This shaft carries a servo's last gear inside a sealed gearbox and the lever's hub outside it, in rain and mud. Heights are in mm from the flange's underside.

- Ball bearings: 10 x 22 x 6 from -14 to -8, and 15 x 32 x 9 from 14.5 to 23.5.
- Lip seal for a 14 mm track, 24 to 28; it is in place before the shaft is pushed up through it.
- Neck: 15 mm hole up to 32.
- Gear: 10 wide, 4 to 14, bored to suit; mesh force 1.89 kN at stall.
- Hub: from 32.6, with a hole 12 deep, cut to suit and held by an M4 x 8 screw through its 2 mm roof.
- A 40.1 mm wheel turns 27 mm away, from -1.5 to 3.5.
- The foot carries a bonded magnet holder.
- Torque 37.2 N m; lever pull 372 N at 36.6.
- 3,000 a year.

Since the upper end is wet and rubs on a seal, I take stainless 420. It is turned from tempered bar, hobbed, induction-hardened and ground.

Sizes step down toward the top so that bearing and seal go on in order. The hub's spline is 12 mm across its ground tips, so it passes the 14 mm lip, which then rides up a 4.4 mm ramp to its track. Below the spline is a 10 mm waist, the weakest section. Stall makes 190 N/mm² of shear there, or 330 equivalent, against a yield of 600.

The gear sits on 24 stub teeth, 20.04 mm across, and seats against a collar of full teeth. That collar tapers to a 19 mm shoulder for the upper bearing. Below the gear the shaft is 13 mm thick and clears the neighbouring wheel by about 0.45 mm. The lower shoulder stands 0.1 mm off its bearing, so the two bearings can't be clamped against each other. A 5 mm hole in the foot takes the magnet holder.

The part in FreeCAD (millimetres):

```python
"""Output shaft."""

import math
import FreeCAD as App
import Part
from FreeCAD import Vector

LEAD_IN = 0.3  # chamfer of bores and shaft ends
THREAD_LEAD_IN = 0.2
SPLINE_PRESS = 0.04
HUB_PRESS = 0.02


class Thread:
    def __init__(self, d, pitch):
        self.d, self.pitch = d, pitch


class Teeth:
    def __init__(self, module, count, shift):
        self.module, self.count, self.shift = module, count, shift


class Bearing:
    def __init__(self, bore, d, width):
        self.bore, self.d, self.width = bore, d, width


M4 = Thread(4, 0.7)
PRESSURE_ANGLE = 20
TOPPING = 0.03  # modules off the tips of the smallest pinions, which would be too pointed
THINNING = 0.03  # off each gear's teeth, for quench and centres; with the journals' play the output has 0.4 degrees of backlash
SHIM_T = 0.5
GEAR_GAP = 0.5
FIRST_LENGTH, THIRD_LENGTH = 6, 15.5
DECK_Z = -8
FIRST_Z = DECK_Z + SHIM_T
THIRD_Z = FIRST_Z + FIRST_LENGTH
STACK_TOP = THIRD_Z + THIRD_LENGTH
BOSS_Z = STACK_TOP + GEAR_GAP
UPPER_BEARING, LOWER_BEARING = Bearing(15, 32, 9), Bearing(10, 22, 6)
UPPER_SHOULDER_D, LOWER_SHOULDER_D = 19, 13  # the bearings ask for 17 and 12 at least
SHAFT_PLAY = 0.1  # between the lower bearing and its shoulder; the upper bearing is pressed home
LOWER_SHOULDER_Z = DECK_Z + SHAFT_PLAY
BEARING_TOP = BOSS_Z + UPPER_BEARING.width
SEAL, SEAL_GAP = Bearing(14, 22, 4), 0.5  # its lip clears the hub's spline, and the bearing clears its track
SEAL_TOP = BEARING_TOP + SEAL_GAP + SEAL.width
GEAR_SPLINE = Teeth(0.8, 24, 0)
GEAR_STUB_D = 20
OUTPUT_GEAR_W = 10
OUTPUT_GEAR_Z = STACK_TOP - OUTPUT_GEAR_W
RECESS_DEPTH = 1.5
COLLAR_Z = STACK_TOP - RECESS_DEPTH
HUB_SPLINE, HUB_STUB_D, HUB_SPLINE_L = Teeth(0.4, 28, 0.4), 12, 8
SHAFT_FOOT = DECK_Z - LOWER_BEARING.width - 0.5
WAIST_D, SEAL_RAMP_L = 10, 4.4  # the hardened waist bears 330 N/mm2 at stall
HUB_SCREW_L = 8
SPIGOT_D = 5
SPIGOT_L = 4
HUB_Z = 32.6
HUB_H = 14
HUB_ROOF = 2
SHAFT_TOP = HUB_Z + HUB_H - HUB_ROOF


def turned(points):
    """A round piece, from the (radius, z) points of half its section."""
    outline = [Vector(r, 0, z) for r, z in points]
    face = Part.Face(Part.makePolygon(outline + outline[:1]))
    return face.revolve(Vector(0, 0, 0), Vector(0, 0, 1), 360)


def bore(d, mouth, floor, lead=LEAD_IN, point_d=0):
    """A hole from its chamfered mouth to its floor, which is flat or ends in the point of a drill of point_d."""
    way = math.copysign(1, floor - mouth)
    tip = [(point_d / 2, floor), (0, floor + way * point_d / 2 / math.tan(math.radians(59)))] if point_d else [(0, floor)]
    tip = [p for p in tip if p != (d / 2, floor)]
    return turned([(0, mouth), (d / 2 + lead, mouth), *([(d / 2, mouth + way * lead)] if lead else []), (d / 2, floor), *tip])


def tapped_depths(thread, engaged):
    """Depths of thread and drill for a screw that enters so far."""
    return engaged + 2 * thread.pitch, engaged + 4 * thread.pitch


def tapped(thread, mouth, way, engaged):
    full, drilled = tapped_depths(thread, engaged)
    core = thread.d - thread.pitch
    hole = bore(thread.d, mouth, mouth + way * full, lead=THREAD_LEAD_IN)
    drill = bore(core, mouth, mouth + way * drilled, lead=0, point_d=core)
    return hole.fuse(drill).removeSplitter()


def tip_d(teeth):
    return teeth.module * (teeth.count + 2 * (1 + teeth.shift - TOPPING * (teeth.count <= 12)))


def polar(radius, angle):
    return Vector(radius * math.cos(angle), radius * math.sin(angle), 0)


def involute(teeth, low, high, thinner):
    """(radius, angle from the tooth's middle) along one flank."""
    alpha, pitch_r = math.radians(PRESSURE_ANGLE), teeth.module * teeth.count / 2
    half = (teeth.module * (math.pi / 2 + 2 * teeth.shift * math.tan(alpha)) - thinner) / (2 * pitch_r) + math.tan(alpha) - alpha
    radii = [low + (high - low) * (k / 4) ** 1.5 for k in range(5)]
    angles = [math.acos(min(1, pitch_r * math.cos(alpha) / r)) for r in radii]
    return [(r, half - math.tan(a) + a) for r, a in zip(radii, angles)]


def root_fillet(teeth):
    """(radius, angle from the tooth's middle) along the curve that the hob's rounded tip leaves."""
    m, alpha, pitch_r = teeth.module, math.radians(PRESSURE_ANGLE), teeth.module * teeth.count / 2
    tip_r = 0.38 * m
    across = m * math.pi / 4 + THINNING / 2 - (1.25 * m - tip_r) * math.tan(alpha) - tip_r / math.cos(alpha)
    points = []
    for normal in (f * (math.pi / 2 - alpha) for f in (0, 0.65, 1)):
        u, v = across + tip_r * math.sin(normal), m * (teeth.shift - 1.25) + tip_r * (1 - math.cos(normal))
        x = -v * math.tan(normal)
        points.append((math.hypot(x, pitch_r + v), math.pi / teeth.count - math.atan2(x, pitch_r + v) + (x - u) / pitch_r))
    return points


def toothed(count, curves):
    """An outline of teeth, the first on +X; curves: one flank from root to tip, as arcs through three points each."""
    (root_r, root), (top_r, top), pitch = curves[0][0], curves[-1][-1], 2 * math.pi / count
    arcs = []
    for middle in (k * pitch for k in range(count)):
        arcs += [[polar(r, middle - a) for r, a in curve] for curve in curves]
        arcs.append([polar(top_r, middle + a) for a in (-top, 0, top)])
        arcs += [[polar(r, middle + a) for r, a in reversed(curve)] for curve in reversed(curves)]
        arcs.append([polar(root_r, middle + a) for a in (root, pitch / 2, pitch - root)])
    return Part.Face(Part.Wire([Part.Arc(*points).toShape() for points in arcs]))


def gear_outline(teeth, beyond=0.05):
    """beyond: modules by which the teeth stand past the blank, whose outside then gives the tips."""
    root = root_fillet(teeth)
    flank = involute(teeth, root[-1][0], tip_d(teeth) / 2 + beyond * teeth.module, THINNING)
    flank[0] = root[-1]
    return toothed(teeth.count, [root, flank[::2]] if teeth.count > 25 else [root, flank[:3], flank[2:]])


def shaft_profile(stub_d=GEAR_STUB_D + SPLINE_PRESS, spline_d=HUB_STUB_D + HUB_PRESS):
    """The outside of the shaft, from its foot to its top; both splines are ground down to stub teeth."""
    foot, journal, track, waist = LOWER_BEARING.bore / 2, UPPER_BEARING.bore / 2, SEAL.bore / 2, WAIST_D / 2
    lower, upper, collar, stub, spline = LOWER_SHOULDER_D / 2, UPPER_SHOULDER_D / 2, tip_d(GEAR_SPLINE) / 2, stub_d / 2, spline_d / 2
    shoulder, spline_foot = BOSS_Z, SHAFT_TOP - HUB_SPLINE_L
    entry, lead = GEAR_STUB_D / 2 - LEAD_IN, HUB_STUB_D / 2 - 2 * LEAD_IN  # where the chamfers of the splines begin
    return [
        (foot - LEAD_IN, SHAFT_FOOT), (foot, SHAFT_FOOT + LEAD_IN), (foot, LOWER_SHOULDER_Z), (lower, LOWER_SHOULDER_Z), (lower, OUTPUT_GEAR_Z - GEAR_GAP), (lower + GEAR_GAP, OUTPUT_GEAR_Z),
        (entry, OUTPUT_GEAR_Z), (stub, OUTPUT_GEAR_Z + stub - entry), (stub, COLLAR_Z),
        (collar, COLLAR_Z), (collar, shoulder - collar + upper), (upper, shoulder),
        (journal, shoulder), (journal, BEARING_TOP), (track, BEARING_TOP + SEAL_GAP), (track, SEAL_TOP),
        (waist, SEAL_TOP + SEAL_RAMP_L), (waist, spline_foot - 0.5), (spline, spline_foot + 0.7),
        (spline, SHAFT_TOP - spline + lead), (lead, SHAFT_TOP)]


shaft = turned([(0, SHAFT_FOOT), *shaft_profile(), (0, SHAFT_TOP)])
shaft = shaft.rotated(Vector(0, 0, 0), Vector(0, 0, 1), 7)  # the seam falls in a tooth gap of both splines
for teeth, low, high in ((GEAR_SPLINE, DECK_Z, BEARING_TOP), (HUB_SPLINE, SEAL_TOP + SEAL_RAMP_L, SHAFT_TOP + 1)):
    gear = gear_outline(teeth).extrude(Vector(0, 0, high - low)).translated(Vector(0, 0, low))
    gaps = Part.makeCylinder(tip_d(teeth), high - low, Vector(0, 0, low)).cut(gear)
    shaft = shaft.cut(gaps)
shaft = shaft.cut(tapped(M4, SHAFT_TOP, -1, HUB_SCREW_L - HUB_ROOF))
shaft = shaft.cut(bore(SPIGOT_D, SHAFT_FOOT, SHAFT_FOOT + SPIGOT_L + 1, point_d=SPIGOT_D))

result = shaft
Part.show(result)
```
